Two thin discs form each wheel of a tracked robot. The hub joins them and houses the bearings. Lengths are along the axle from the wheel's mid-plane.

- Discs: 2 mm thick, bore 11.0 mm, inner faces at ±8.5 mm. They must run true to the bearings and are drawn against the hub by screws further out.
- Two shielded ball bearings, 4 × 9 × 4 mm, flush with the discs' outer faces; the outer rings turn with the wheel.
- A 5.5 mm tube, 13 mm long, stands still between the inner rings.
- Standoffs leave a free diameter of 17 mm between the discs.
- A jammed track loads the wheel with 85 N across the axle.
- Dusty, dry floors. Six per robot: 6,000 a year.

Both discs and both bearings should share one axis, so I put their seats on the same turned part. Each end's spigot and bearing seat are cut in one chucking, which keeps disc and bearing concentric.

The material is 303 stainless, which cuts freely and does not rust. The 13 mm barrel stays as the bar was drawn, and its 17 mm length sets the discs' spacing. The spigots are 10.95 mm in diameter and 2 mm long, so the hub is 21 mm long overall.

The bearing seats are 8.99 mm, a light press, because the outer rings turn and would creep in a loose seat. They are 4 mm deep, so the shoulders lie 13 mm apart, the same as the tube, and tightening the axle does not load the balls sideways. The bore between them is 7.8 mm and clears the still tube by more than 1 mm all round. The spigot wall over the bearing is about 1 mm.

CAD program (build123d, mm):

```python
"""Wheel hub."""

from build123d import *

SHEET = 2
LEAD_IN = 0.3
FIT_PLAY = 0.05
KNUCKLE_STEP = 4.75
WINDOW_X = 2 * KNUCKLE_STEP
DISC_GAP = 2 * WINDOW_X - SHEET
WHEEL_WIDTH = DISC_GAP + 2 * SHEET
HUB_D, HUB_BORE, DISC_BORE = 13, 7.8, 11
HUB_SPIGOT_D = DISC_BORE - FIT_PLAY
BEARING_D = 9
BEARING_WIDTH = 4
SEAT_D = BEARING_D - 0.01  # N7, a light press for the turning outer ring

with BuildPart() as hub:
    Cylinder(HUB_D / 2, DISC_GAP)
    Cylinder(HUB_SPIGOT_D / 2, WHEEL_WIDTH)
    Hole(HUB_BORE / 2)
    with Locations(Plane.XY.offset(WHEEL_WIDTH / 2), Plane.YX.offset(WHEEL_WIDTH / 2)):
        Hole(SEAT_D / 2, BEARING_WIDTH)
    rims = hub.edges().filter_by(GeomType.CIRCLE).group_by(Axis.Z)
    chamfer(rims[0] + rims[-1], LEAD_IN)

result = hub.part
```
